- Stands between the floor of a steel castor channel and a load plate above it, and passes a refrigerator castor's push from one to the other.
- Datum: the castor's centre, on the channel's floor. x runs across the channel, y along it.
- The load plate lies 14 mm above the floor. It is 69 mm wide and 118 mm long. Its two ends turn up with 6 mm outside radii, so its underside is flat over 106 mm of that length.
- Four M8 bolts at x = ±22.5, y = ±38 run up through castor, channel and load plate, and clamp them together across this gap.
- The channel is 70 mm wide inside, with 3 mm radii at the floor.
- Room along the channel: 60 mm toward its end, where screw tips begin, and 66 mm the other way, up to the next bolts' sleeves.
- Load: 1,340 N from the castor, besides the bolts' clamping.
- Dry, under the cabinet, splashed when floors are washed.
- Each cabinet has four castors: 6,000 a year.

Without a support in the gap, tightening the bolts would bend the load plate down. The support belongs close to the bolts, so I fold a small channel, 45 mm wide and 14 mm high, whose two upright sides stand almost on the bolt lines.

The bolts then pass where the sides are. Four notches, 11 mm long, let them through with 1.5 mm on either side of the 8 mm shank. They cut through the full height and also take the edge of the floor, which keeps 30 mm there.

The load plate's flat underside still bears on 106 - 2 x 11 = 84 mm of each side. The castor's load gives 1,340 / (2 x 84 x 2.5) = 3.2 MPa, so the 2.5 mm thickness is there for the bolts' clamping.

The floor joins the two sides, keeps them upright and gives a flat face for spot welds to the channel. At 118 mm the part is as long as the load plate. It is laser-cut and folded from galvanised sheet, then tumbled to take off the burrs.

The part in FreeCAD (millimetres):

```python
"""Castor web. A short inner channel over each castor. Its two webs carry the cross plate, and are notched where the bolts pass."""

import FreeCAD as App
import Part
from FreeCAD import Vector

CASTOR_IN = 60
CASTOR_HOLES = (45, 76)
CASTOR_T = 3
CHANNEL_W = 76
WEB_W = 45
WEB_H = 14
WEB_T = 2.5
BOLT_GAP = 11
CROSS_PLATE = (CHANNEL_W - 2 * CASTOR_T - 1, 2 * CASTOR_IN - 2)
SIDES = (-1, 1)


def grid(dx, dy, x=0, y=0):
    return [(x + i * dx / 2, y + j * dy / 2) for i in SIDES for j in SIDES]


def rounded_block(width, length, bottom, top, radius):
    """Block centred on the Z axis, with its two long bottom edges rounded."""
    block = Part.makeBox(width, length, top - bottom, Vector(-width / 2, -length / 2, bottom))
    edges = [e for e in block.Edges
             if abs(e.CenterOfMass.z - bottom) < 0.01 and abs(abs(e.CenterOfMass.x) - width / 2) < 0.01]
    return block.makeFillet(radius, edges)


def channel(width, height, t, length):
    """Channel of bent sheet, open at the top. Inside radii are one thickness."""
    outside = rounded_block(width, length, 0, height, 2 * t)
    inside = rounded_block(width - 2 * t, length, t, height, t)
    return outside.cut(inside)


web = channel(WEB_W, WEB_H, WEB_T, CROSS_PLATE[1])
notches = [Part.makeBox(6 * WEB_T, BOLT_GAP, WEB_H, Vector(x - 3 * WEB_T, y - BOLT_GAP / 2, 0))
           for x, y in grid(*CASTOR_HOLES)]

result = web.cut(notches)
Part.show(result)
```
